A servo's first compound gear needs its small half: the pinion that is fixed in a brass wheel and passes the drive to the next gear while turning freely on a fixed, hardened pin of 2.005 mm. Measure from the wheel's upper face. The wheel is 1 mm thick below that face, with a 3 mm bore. The driven gear (50 teeth, module 0.3, 20 degrees, shift -0.4) turns on an axis 9.3 mm away and has its teeth at 0.6 to 1.8 mm; the ratio is 50:12. Another gear on the same pin stands on this one at 2.4 mm. At stall the pinion carries 36 mN m, and it runs at up to 3,000 rpm both ways in grease. The programme takes 200,000 a year.

At stall the teeth carry 36 / 1.8 = 20 N, about 185 MPa at the root over the 1.2 mm that mesh. Free-cutting brass C360 stands that and runs well on a hardened pin, so the piece is turned from rod, reamed and hobbed without heat treatment.

It has 12 teeth, 2.4 mm long to reach the gear above. A shift of +0.4 thickens their roots and leaves 0.53 mm between root and bore.

The stub is 3.04 mm across and 1 mm long, 0.04 mm tight in the wheel. It is just smaller than the 3.09 mm root circle, so the hob runs out over it freely.

Pressing squeezes the thin stub inward. Its bore is therefore opened from 2.03 to 2.1 mm for a depth of 1.3 mm, past the wheel's seat, so the brass cannot close on the pin. The rest of the 2.03 mm bore carries the gear.

The model, in FreeCAD:

```python
"""First pinion."""

import FreeCAD as App
import Part
from FreeCAD import Vector
from math import acos, cos, pi, radians, sin, tan

pressure_angle = 20
backlash = 0.015
pinion_1_teeth = (0.3, 12, 0.4, backlash)


def tip_d(teeth):
    module, count, shift, _ = teeth
    return module * (count + 2 + 2 * shift)


pin_bore_d = 2.03
turned_press = 0.04
stub_1_d = 3
stub_chamfer = 0.1
bore_chamfer = 0.15
stub_relief_d, stub_relief_l = 2.1, 1.3  # keeps the first pinion's brass stub off the pin when its wheel squeezes it
wheel_1_t = 1
wheel_2_t = 1.2
face_gap = 0.6
pinion_1_l = wheel_2_t + 2 * face_gap


def polar(radius, angle):
    return Vector(radius * cos(angle), radius * sin(angle), 0)


def tooth_outline(teeth):
    """Involute spur teeth, the first on +X."""
    module, count, shift, thinning = teeth
    pressure = radians(pressure_angle)
    pitch_r = module * count / 2
    base_r, tip_r, root_r = pitch_r * cos(pressure), tip_d(teeth) / 2, pitch_r + module * (shift - 1.25)
    thickness = module * (pi / 2 + 2 * shift * tan(pressure)) - thinning

    def half_angle(r):
        roll = acos(min(base_r / r, 1))
        return thickness / (2 * pitch_r) + tan(pressure) - pressure - tan(roll) + roll

    start_r = base_r if base_r > root_r + 0.1 else root_r
    flank = [(r, half_angle(r)) for r in (start_r, (start_r + tip_r) / 2, tip_r)]
    foot, land, step = flank[0][1], flank[-1][1], 2 * pi / count
    tooth = [
        Part.Arc(*[polar(r, -a) for r, a in flank]),
        Part.Arc(polar(tip_r, -land), polar(tip_r, 0), polar(tip_r, land)),
        Part.Arc(*[polar(r, a) for r, a in reversed(flank)]),
    ]
    root = Part.Arc(polar(root_r, foot), polar(root_r, step / 2), polar(root_r, step - foot))
    if start_r > root_r:
        tooth += [
            Part.LineSegment(polar(start_r, foot), polar(root_r, foot)),
            root,
            Part.LineSegment(polar(root_r, step - foot), polar(start_r, step - foot)),
        ]
    else:
        tooth.append(root)
    edges = [
        curve.toShape().rotated(Vector(0, 0, 0), Vector(0, 0, 1), 360 * k / count)
        for k in range(count)
        for curve in tooth
    ]
    return Part.Face(Part.Wire(edges))


teeth = pinion_1_teeth
face = pinion_1_l
seat_d = stub_1_d
seat_l = wheel_1_t
tight = turned_press

stub_end = Vector(0, 0, -seat_l)
stub = Part.makeCylinder((seat_d + tight) / 2, seat_l, stub_end)
stub = stub.makeChamfer(stub_chamfer, [e for e in stub.Edges if e.CenterOfMass.z < -seat_l + 0.01])
pinion = stub.fuse(tooth_outline(teeth).extrude(Vector(0, 0, face))).removeSplitter()

bore = Part.makeCylinder(pin_bore_d / 2, seat_l + face, stub_end)
mouth = Part.makeCone(pin_bore_d / 2 + bore_chamfer, pin_bore_d / 2, bore_chamfer, stub_end)
relief = Part.makeCylinder(stub_relief_d / 2, stub_relief_l, stub_end)
pinion = pinion.cut(bore).cut(mouth).cut(relief)

result = pinion.removeSplitter()
Part.show(result)
```
